- Purpose: the fixed half of a robot shoulder's end stop. The arm swings round it and brings a buffer against it at each end of travel.
- Datum: the top of a reducer's case flange, 22 mm thick and Ø222. It has holes for M8 screws on Ø204, every 22.5°, with threads in the casting below.
- Inside stands the reducer's body, Ø176. Outside, the arm's skirt turns at Ø234.
- The arm has a ring groove, radii 88 to 116.5 mm, from 23 to 70 mm above the datum.
- Buffers fill radii 91.5 to 113 mm, from 20 to 70 mm up, and are open toward the flange. At contact, their flat ends stand 12 mm from the dog's middle plane.
- Force: 30 kN, centred 44 mm above the datum.
- One per robot, 300 a year.

The force acts high above the flange, so the dog is a tall tooth on a long foot, milled in one piece from 42CrMo4.

The tooth is 24 mm wide, as the buffers' ends require, and 68 mm high, which leaves 2 mm to the groove's bottom. Radii of 89.5 to 115 mm keep 1.5 mm to the groove's walls. At the foot, 30 kN × 26 mm on a 25.5 × 24 mm section with a Ø14 hole gives about 340 MPa nominal, which calls for a quenched and tempered steel.

The foot spans ±52° and takes five of the flange's screws. Even without friction, they carry about 6 kN each in shear. It is 18 mm high, 2 mm under the buffers, and keeps a pressed one from squeezing out.

The screws seat 10 mm up in Ø14 counterbores. The middle one is reached down through the tooth.

The part in OpenSCAD (millimetres):

```openscad
// Shoulder dog.

$fn = 96;
eps = 0.01;

clearance = 9;  // M8

// cycloidal reducer, size 80E
flange = 22;
pcd = 204;
case_screws = 16;
body = 176;
face = 48;
recess = 3;  // pilot of a carrier in its link

// A steel dog under some of a reducer's case screws. Its tooth runs in a groove of the upper arm, which has a buffer at each end.
screws = 5;
depth = 47;  // of the groove
dog_foot = 18;
dog_seat = 10;
dog_tooth = 24;
dog_play = 1.5;
skirt_bore = 234;  // room round the case flanges

sink_d = 14;
dog_sweep = 52;  // to each side of the tooth's middle
dog_r = 4;
dog_height = face - recess + depth - flange - 2;

// Inner and outer radius of the room between a reducer and its skirt.
track_inner = body / 2 + dog_play;
track_outer = skirt_bore / 2 - 0.5 - dog_play;

function arc(r, start, end, steps = 104) =
    [for (k = [0 : steps]) let (a = start + k * (end - start) / steps) r * [cos(a), sin(a)]];

// A part of a ring between two angles, its corners rounded.
module sector(inner, outer, start, end, r) {
    offset(r = r)
        offset(delta = -r)
            polygon(concat(arc(outer, start, end), arc(inner, end, start)));
}

// A hole that goes down from its place; a counterbore rises above it.
module drilled(d, depth, sink_d, sink) {
    translate([0, 0, -depth - eps])
        cylinder(d = d, h = depth + 2 * eps);
    cylinder(d = sink_d, h = sink + eps);
}

module dog_holes() {
    beside = floor(screws / 2);
    for (k = [-beside : beside])
        rotate([0, 0, k * 360 / case_screws])
            translate([pcd / 2, 0, dog_seat])
                drilled(clearance, dog_seat, sink_d, (k == 0 ? dog_height : dog_foot) - dog_seat);
}

module dog_plan() {
    sector(track_inner, track_outer, -dog_sweep, dog_sweep, dog_r);
}

module tooth_plan() {
    intersection() {
        dog_plan();
        square([skirt_bore, dog_tooth], center = true);
    }
}

difference() {
    union() {
        linear_extrude(dog_foot) dog_plan();
        linear_extrude(dog_height) tooth_plan();
    }
    dog_holes();
}
```
